This piece sits between the two stages of an air valve. On one side the main poppet slides in it; on the other a tiny pilot valve closes on it.

Datum: the end face of the solenoid's steel can, 10 mm across, with a 7 mm bore, 4.5 mm deep. Inside the can, a 5.4 mm armature with a flush 2.8 mm rubber pad closes 3.5 mm from the datum and lifts 0.25 mm. Its spring gives 0.67 N. A side hole in the can vents the pilot air.

Outside, the poppet's piston is 6.92 mm across with a sliding O-ring for a 7 mm cylinder. Its end face is 5 mm from the datum when shut, and it must stop after 1 mm. Air fills the room behind it through a 0.4 mm hole. The surrounding plastic bore is 10 mm near the datum and 9.6 mm further out, with supply air at up to 7 bar. Two per gripper, 1,000 a year.

The pilot must drain the poppet's room faster than the 0.4 mm hole fills it. A 0.7 mm pilot hole has three times that area. Its seat is 0.9 mm across, so 7 bar pushes with 0.64 mm² × 0.7 = 0.45 N, less than the spring's 0.67 N. The seat stands 0.1 mm above a 4.6 mm flat; the armature's rim lands there before the seat can cut deeper into the rubber.

I turn the part from aluminium 6061-T6 and anodise it. The 7 mm cylinder and the outside are cut in one chucking. The cylinder's floor lies 4 mm from the datum and stops the poppet after 1 mm. Its skirt is 8.8 mm across, which leaves a 0.9 mm wall and clears the plastic bore by 0.4 mm all round.

A 7.04 mm spigot presses into the can. Behind it, a groove holds an 8 x 1 mm O-ring, squeezed 20% in the 10 mm bore.

The model, in CadQuery:

```python
"""Pilot cap. The poppet's cylinder, with the pilot seat on top. The datum, the can's end face, is at z = -6.5; +z points into the can."""

import math
import cadquery as cq

EDGE = 0.3  # broken edges and lead-ins
PRESS = 0.04
SMALL_GROOVE = 1.3
SMALL_DEPTH = 0.8
SLIP = 0.15  # play of a land beside an O-ring
PISTON = 7
PISTON_Z = (-16.5, -11.5)
POPPET_STROKE = 1
CYLINDER_END = PISTON_Z[1] + POPPET_STROKE
CAP_SKIRT, CAP_BORE, CAP_SEAL_Z, CAP_TOP = 8.8, 10, -8.7, -6.5
CAP_SPIGOT, SPIGOT_END, PILOT_Z = 7, -4, -3
PILOT_D, PILOT_CROWN, PILOT_FOOT, PILOT_FEED, PILOT_FEED_Z = 0.7, 0.9, 4.6, 1.5, -5
PILOT_BEAD = 0.1  # however the pad sets, the armature's rim lands on the cap this far below the seat


def half_section(outside, inside):
    """Half section of a round piece about Z. Both lists hold (diameter, z) corners and run upward."""
    points = [(d / 2, z) for d, z in [*outside, *inside[::-1]]]
    return cq.Workplane("XZ").polyline(points).close()


def groove(land, root, z, width):
    return [(land, z - width / 2), (root, z - width / 2), (root, z + width / 2), (land, z + width / 2)]


def foot(d, z, c=EDGE):
    """Chamfered lower end of a shaft; a negative c gives the mouth of a bore."""
    return [(d - 2 * c, z), (d, z + abs(c))]


def crown(d, z, c=EDGE):
    """Chamfered upper end of a shaft; a negative c gives the mouth of a bore."""
    return [(d, z - abs(c)), (d - 2 * c, z)]


def cone(d, angle=118):
    """Length of a drill's point."""
    return d / 2 / math.tan(math.radians(angle / 2))


def bead(foot_d, crown_d, z, height):
    """A valve seat at z, standing on the flat that is the valve's metal stop."""
    return [(foot_d, z - height), (crown_d + 3 * height, z - height), (crown_d, z)]


CAP_D = CAP_BORE - SLIP
CAP_OUT = [
    *foot(CAP_SKIRT, PISTON_Z[0], 0.2),
    (CAP_SKIRT, CYLINDER_END),
    (CAP_D, CYLINDER_END + 0.6),
    *groove(CAP_D, CAP_BORE - 2 * SMALL_DEPTH, CAP_SEAL_Z, SMALL_GROOVE),
    (CAP_D, CAP_TOP),
    (CAP_SPIGOT + PRESS, CAP_TOP),
    *crown(CAP_SPIGOT + PRESS, SPIGOT_END),
    (PILOT_FOOT, SPIGOT_END),
    *bead(PILOT_FOOT, PILOT_CROWN, PILOT_Z, PILOT_BEAD),
]
CAP_IN = [
    (PISTON + 2 * EDGE, PISTON_Z[0]),
    (PISTON, PISTON_Z[0] + 0.8),
    (PISTON, CYLINDER_END),
    (PILOT_FEED, CYLINDER_END),
    (PILOT_FEED, PILOT_FEED_Z),
    (PILOT_D, PILOT_FEED_Z + cone(PILOT_FEED - PILOT_D)),
    (PILOT_D, PILOT_Z),
]

result = half_section(CAP_OUT, CAP_IN).revolve(360, (0, 0, 0), (0, 1, 0))
```
